The supply cable's neutral ends here, and the panel's control circuits pick it up. Please design the bar between them.

All heights run upward from the cable's M10 bolt. The cable comes from below with an M10 lug; its nut has a conical washer 23 mm across. Two insulators, each 35 high with an M6 thread, hold the bar off the steel plate at heights 40 and 85. The control wires share one M6 ring lug at height 115, fastened from the front after the bar is in place.

Current is small: ten coils at 0.13 A, a fan at 0.2 A and 0.3 A for the door make 1.8 A. Fuses of 10 A guard these circuits. The nut is tightened with the bar in place, so the bar mustn't twist.

It sits indoors behind a shroud, in air that may reach 55 °C. 120 a year, one a panel.

Current doesn't size this bar. At the cable hole, its weakest section, 1.8 A flows through (30 − 11) × 5 = 95 mm², or 0.02 A/mm². The joints decide instead.

I take flat copper of 30 × 5 mm, sawn to 140 mm, drilled and tinned so that the contact faces stay clean. The width leaves 3.5 mm on each side of the 23 mm washer. The thickness gives the M6 tap five turns of thread, so the control wires' screw needs no nut behind the bar.

The cable hole is 11 mm and lies 15 mm from the lower end. Two 6.6 mm holes, 45 mm apart, take the insulators' screws. With two of them the bar can't swing round when the cable nut is tightened.

The tapped hole sits 30 mm above the upper insulator, clear of its screw, and the bar ends 10 mm beyond it. It is straight, because all its fixings lie in one line and one plane.

The model, in build123d:

```python
"""Neutral link, lying flat: x is the height above the cable's bolt, and z = 0 is the rear face, on the insulators."""

from build123d import *

BAR_W = 30
BAR_HOLE = 11
BAR_END = 15
NEUTRAL_T = 5
NEUTRAL_POSTS = (40, 85)
NEUTRAL_TAP = 115
CLEAR = {3: 3.4, 3.5: 4, 4: 4.5, 4.2: 4.8, 5: 5.5, 6: 6.6, 8: 9, 10: 11, 12: 13}
UP = (Align.CENTER, Align.CENTER, Align.MIN)
CUT = Mode.SUBTRACT


def block(xs, ys, zs, mode=Mode.ADD, at=((0, 0),)):
    """A box between two x, two y and two z, at each place."""
    with Locations(*[(x + min(xs), y + min(ys), min(zs)) for x, y in at]):
        Box(abs(xs[1] - xs[0]), abs(ys[1] - ys[0]), abs(zs[1] - zs[0]), align=Align.MIN, mode=mode)


def about(size, middle=0):
    return middle - size / 2, middle + size / 2


def boss(d, zs, at=((0, 0),), mode=Mode.ADD):
    with Locations(*[(x, y, min(zs)) for x, y in at]):
        Cylinder(d / 2, abs(zs[1] - zs[0]), align=UP, mode=mode)


def drill(d, zs, at=((0, 0),)):
    boss(d, zs, at, CUT)


with BuildPart() as p:
    block((-BAR_END, NEUTRAL_TAP + 10), about(BAR_W), (0, NEUTRAL_T))
    drill(BAR_HOLE, (0, NEUTRAL_T))
    drill(CLEAR[6], (0, NEUTRAL_T), [(x, 0) for x in NEUTRAL_POSTS])
    drill(6, (0, NEUTRAL_T), [(NEUTRAL_TAP, 0)])  # tapped M6

result = p.part
```
